Behind a robot's lower arm, a link ties the elbow's drive lever to the turret and takes that drive's reaction.

1. It joins two parallel pins, 1,095 mm apart, that stand out from lugs whose faces lie in one plane.
2. Each pin has a 55 mm collar up to 21 mm from the lug face, then a 40 mm journal, 44 mm long.
3. Each journal carries a double-row taper roller bearing, 40 × 80 × 44. A retainer and its M10 screw hold it on, and stand 16 mm out from the journal's end. A seal 55 × 72 × 8 runs on the collar, and an 80 × 8 mm cap closes the outer end.
4. The elbow drive peaks at 11,000 N m on a lever arm of 279 mm at worst: 39 kN, pull or push.
5. The link swings through up to 156°. At the forward end of the swing its bar passes over the shoulder's bearing cover, which stands 17 mm out from the plane of the lug faces.
6. Bearings are greased in place. The link works indoors and must not hold water.
7. 12 a year.

At 39 kN the link is a strut that must be straight, stiff and cheap in dozens. I cast it in ductile iron in sand and machine only the eyes.

The bar is an open channel, about 96 mm wide and 64 mm deep, with a 12 mm floor and sides of 12 to 15 mm. Its section of about 2,570 mm² sees 15 MPa. The section's centre lies within 0.5 mm of the bearings' mid-plane, so the load hardly bends it. The open side needs no core, and four 9 mm holes drain the floor.

The bar's back stands 20 mm out from the lug faces, so it clears the bearing cover by 3 mm. A floor 2 mm thicker on that side would leave only 1 mm, and a sand casting of this length can be out by more.

Each eye is 114 mm across. The bearing seat is bored from the cap side to a shoulder, at 80.12 mm for retaining compound. The seal's 72 mm seat is bored from the other side. An M8 grease port enters each eye between bearing and cap.

The model, in CadQuery:

```python
"""Rear link. The origin lies on the axis of the turret's pin, 16 mm out from the lug faces; x runs to the other pin, z away from the lugs."""

import math
import cadquery as cq

LEAD_IN = 0.5
BOND = 0.12
DRAFT = 1.5
SLOPE = math.tan(math.radians(DRAFT))
PORT_D, PORT_PITCH = 8, 1.25
PIVOT_BEARING_OD = 80
LINK_L = 1095
LINK_T = 76
LINK_W = 96
LINK_BACK = 4  # of the bar, where the mould parts too: 3 mm clear of the shoulder's bearing cover
EYE_R = 57
EYE_LIP = 5
DRAIN_D = 9
LINK_DRAINS = [(x, 0) for x in (130, LINK_L / 2 - 130, LINK_L / 2 + 130, LINK_L - 130)]
LINK_SEAL_OD, EYE_NOSE = 72, 6  # its lip faces out, so old grease can leave
PORT_UP = 58 - LINK_BACK  # between bearing and cap


def drafted(length, width, z0, z1, corner=0):
    """Extrudes from z0 to z1, narrowing on the way so that it leaves the sand."""
    inset = abs(z1 - z0) * SLOPE
    wide = cq.Sketch().rect(length, width)
    narrow = cq.Sketch().rect(length - 2 * inset, width - 2 * inset)
    if corner:
        wide = wide.vertices().fillet(corner)
        narrow = narrow.vertices().fillet(corner - inset)
    return (
        cq.Workplane("XY", origin=(LINK_L / 2, 0, z0))
        .placeSketch(wide, narrow.moved(cq.Location(cq.Vector(0, 0, z1 - z0))))
        .loft(ruled=True)
    )


def spun(outline):
    """Revolves an outline of (radius, z) points."""
    return cq.Workplane("XZ").polyline(outline).close().revolve(360, (0, 0, 0), (0, 1, 0))


eye = spun([
    (0, -EYE_NOSE),
    (EYE_R - (LINK_BACK + EYE_NOSE) * SLOPE, -EYE_NOSE),
    (EYE_R, LINK_BACK),
    (EYE_R - (LINK_T - LINK_BACK) * SLOPE, LINK_T),
    (0, LINK_T),
])

# bearing seat and seal seat
seal_r = LINK_SEAL_OD / 2
bearing_r = (PIVOT_BEARING_OD + BOND) / 2
seats = spun([
    (0, -EYE_NOSE),
    (seal_r + LEAD_IN, -EYE_NOSE),
    (seal_r, -EYE_NOSE + LEAD_IN),
    (seal_r, EYE_LIP),
    (bearing_r, EYE_LIP),
    (bearing_r, LINK_T - LEAD_IN),
    (bearing_r + LEAD_IN, LINK_T),
    (0, LINK_T),
])

link = drafted(LINK_L, LINK_W, LINK_BACK, LINK_T - 8).cut(
    drafted(LINK_L - 2 * (EYE_R + 16), LINK_W - 28, LINK_T - 8, 16, 24)
)
for x in (0, LINK_L):
    link = link.union(eye.translate((x, 0, 0))).cut(seats.translate((x, 0, 0)))

link = (
    link.copyWorkplane(cq.Workplane("XY", origin=(0, 0, 16)))
    .pushPoints(LINK_DRAINS)
    .hole(DRAIN_D, 16)
)

# A grease port through a thick wall, tapped at its mouth, square to the drafted side of each eye.
sin, cos = math.sin(math.radians(DRAFT)), math.cos(math.radians(DRAFT))
for x in (0, LINK_L):
    mouth = cq.Plane(
        origin=(x, EYE_R - PORT_UP * sin, LINK_BACK + PORT_UP * cos),
        xDir=(1, 0, 0),
        normal=(0, cos, sin),
    )
    # the drill starts 1 mm clear of the wall
    link = (
        link.copyWorkplane(cq.Workplane(mouth).workplane(offset=1))
        .cboreHole(PORT_D - PORT_PITCH, PORT_D, 11 + 1, 18 + 1)
    )

result = link
```
